We need a hand tool for clearing packed snow from the outlet of a snow blower, so that nobody reaches in by hand. It should keep the hand at least 200 mm from its working end. It is pushed and levered by a gloved hand, down to −25 °C, in slush and salt.

It rides in a clip on the back of the machine's bucket. Measure from the clip's seat and its middle. The clip's channel is 112 mm long, 22.2 mm wide at the seat and 22.8 mm at the top, 18 mm up. Springy barbs reach in from both sides 11.6 mm above the seat, leaving 20.5 mm between them. Two pegs stand in the middle, 7 mm high and 10 mm wide across the channel, with 3.8 mm between them along it at the seat and 4.3 mm at their tops. They must stop the tool from sliding out endwise. 3,000 a year.

The clip sets the handle's section and the reach sets its length. I make the tool 340 mm long, which leaves 240 mm beyond a 100 mm wide glove, with a 22 mm wide handle and a spade that narrows from 54 to 42 mm toward its tip.

Glass-filled nylon, PA6-GF30, is stiff and doesn't rust. The tool is injection moulded as a shell open underneath, with walls of about 3 mm. That avoids thick sections, and the core pulls straight out. The sides have 3° of draft, which also suits the clip: the handle is widest at its open edge, so it must spring the barbs apart to go in or out. Its top edges are rounded to 8 mm for the hand, and the barbs close over them.

A 2 mm cross rib inside the handle, 76 mm from its end, drops between the two pegs. Its draft thins it to 1.5 mm at its lower edge, which leaves 1.2 mm to spare on each side. It holds the tool endwise without any moving part. The rib fills only the hollow and ends at the walls. A plain block 17 mm wide reaches 15 mm up, where the rounded handle is only 15.6 mm wide, so its two top corners would stand 0.5 mm out of the handle's edges, under the glove.

The model, in FreeCAD:

```python
"""Tool. x runs from the handle's end to the spade's tip; the clip's middle is at x = 76 and its seat at z = 0."""

from math import atan2, degrees, radians, tan

import FreeCAD as App
import Part
from FreeCAD import Vector

TOOL_END = 76
TOOL_L = 340
UP = Vector(0, 0, 1)


def corner_centres(points, radius):
    """The centres of the arcs that round a convex polygon's corners."""
    centres = []
    for i, p in enumerate(points):
        u = (points[i - 1] - p).normalize()
        v = (points[(i + 1) % len(points)] - p).normalize()
        centres.append(p + (u + v) * (radius / u.cross(v).Length))
    return centres


def tapered(centres, radius, height, top_fillet, taper=3):
    """A block with round corners about the centres (counterclockwise), narrowing upwards, its top edge filleted."""
    top_radius = radius - height * tan(radians(taper))
    rise = UP * height
    n = len(centres)
    parts = []
    if n > 2:
        parts.append(Part.Face(Part.makePolygon(centres + centres[:1])).extrude(rise))
    for i in range(n):
        a, b, c = centres[i], centres[(i + 1) % n], centres[(i + 2) % n]
        along = b - a
        out = Vector(along.y, -along.x, 0).normalize()
        # the straight side from a to b
        section = Part.makePolygon([a, a + rise, a + rise + out * top_radius, a + out * radius, a])
        parts.append(Part.Face(section).extrude(along))
        # the round corner at b
        turn = degrees(along.getAngle(c - b))
        corner = Part.makeCone(radius, top_radius, height, b, UP, turn)
        parts.append(corner.rotated(b, UP, degrees(atan2(out.y, out.x))))
    block = parts[0].multiFuse(parts[1:]).removeSplitter().Solids[0]
    top_edges = [e for e in block.Edges if all(abs(v.Z - height) < 1e-5 for v in e.Vertexes)]
    return block.makeFillet(top_fillet, top_edges)


def tool_form(inset):
    """The clean-out tool's outside, or its hollow: handle, shank and spade along x."""
    r = 11 - inset
    handle = tapered([Vector(11, 0, 0), Vector(TOOL_L - 90, 0, 0)], r, 17 - inset, 8 - inset)
    outline = [
        Vector(TOOL_L - 108 + inset, -27 + inset, 0),
        Vector(TOOL_L - inset, -21 + inset, 0),
        Vector(TOOL_L - inset, 21 - inset, 0),
        Vector(TOOL_L - 108 + inset, 27 - inset, 0),
    ]
    spade = tapered(corner_centres(outline, 8 - inset), 8 - inset, 20 - inset, 5 - inset)
    return handle.fuse(spade).removeSplitter()


def rectangle(length, width, z):
    x, y = length / 2, width / 2
    return Part.makePolygon([
        Vector(TOOL_END - x, -y, z),
        Vector(TOOL_END + x, -y, z),
        Vector(TOOL_END + x, y, z),
        Vector(TOOL_END - x, y, z),
        Vector(TOOL_END - x, -y, z),
    ])


# a rib that lies between the clip's pegs
draft = 2 * 14 * tan(radians(1))
rib = Part.makeLoft([rectangle(2, 17, 15), rectangle(2 - draft, 17 - draft, 15 - 14)], True, True)

# the rib is left standing in the hollow, so that its corners can't come through the handle
result = tool_form(0).cut(tool_form(3).cut(rib)).removeSplitter()
Part.show(result)
```
